Batteries or a camera, up to 4 kg, are strapped to this part under a drone, with straps up to 30 mm wide. It hangs from four brackets with M3 threads at x ±83 and y ±44.3 mm from its centre, and in a 3 g landing it carries 118 N downward while the two leg frames at its ends pull it apart along x with 285 N. Two hundred a year are needed at low cost, for dry outdoor use.

A flat plate does both jobs here: it carries the payload and ties the leg frames together. It is routed from phenolic laminate, 184 x 116 mm, which reaches 9 mm past the screws lengthwise.

Eight slots, 35 x 7 mm, take the straps in pairs, and they make the weakest section: only 46 mm of the width is left there. With all 118 N at the middle, each end carries 59 N. At 52 mm from the screws that gives 44 MPa in a 3 mm plate, or 61 MPa if the load lies right over those slots. At 2 mm even the first would be 100 MPa, too near the laminate's strength, so the plate is 3 mm. The 285 N pull adds only about 2 MPa.

Four slits, 32 x 3.5 mm, lie across the middle, and each end has a rounded notch 56 mm wide. The fixing holes are 3.4 mm, so the four brackets need not line up exactly.

CAD program (CadQuery, mm):

```python
"""Battery tray."""

import cadquery as cq

SHEET = 3
CLEAR = {2.5: 2.9, 3: 3.4, 4: 4.5, 5: 5.5}  # clearance holes
CHEEK_Y, CHEEK_T = 36.5, SHEET  # inner faces and thickness of each leg frame's two side plates; the brackets stand against their outer faces
CHEEK_OUT = CHEEK_Y + CHEEK_T
BAR_W = 9.525
TRAY_L = 184
TRAY_W = 116
TRAY_NOTCH_X = 87.5
TRAY_NOTCH_R = 28
STRAP_X, STRAP_Y, STRAP_L, STRAP_W = (32, 44), 28.5, 35, 7
TRAY_SLIT_Y, TRAY_SLIT_L, TRAY_SLIT_W = (26, 43), 32, 3.5
BRACKET_X = 83
SIDES = (1, -1)  # right, left
BRACKET_Y = CHEEK_OUT + BAR_W / 2
TRAY_SCREWS = [(s * BRACKET_X, j * BRACKET_Y) for s in SIDES for j in SIDES]

strap_slots = (
    cq.Workplane("XY")
    .pushPoints([(s * x, j * STRAP_Y) for x in STRAP_X for s in SIDES for j in SIDES])
    .rect(STRAP_W, STRAP_L)
    .extrude(SHEET)
    .edges("|Z")
    .fillet(2.5)
)

result = (
    cq.Workplane("XY")
    .box(TRAY_L, TRAY_W, SHEET, centered=(True, True, False))
    .faces(">Z")
    .workplane(origin=(0, 0, SHEET))
    .pushPoints([(s * (TRAY_NOTCH_X + TRAY_NOTCH_R), 0) for s in SIDES])
    .slot2D(4 * TRAY_NOTCH_R, 2 * TRAY_NOTCH_R)
    .cutThruAll()
    .edges("|Z and (>X or <X)")
    .fillet(3)
    .cut(strap_slots)
    .faces(">Z")
    .workplane(origin=(0, 0, SHEET))
    .pushPoints([(0, s * y) for y in TRAY_SLIT_Y for s in SIDES])
    .slot2D(TRAY_SLIT_L, TRAY_SLIT_W)
    .cutThruAll()
    .faces(">Z")
    .workplane(origin=(0, 0, SHEET))
    .pushPoints(TRAY_SCREWS)
    .hole(CLEAR[3])
)
```
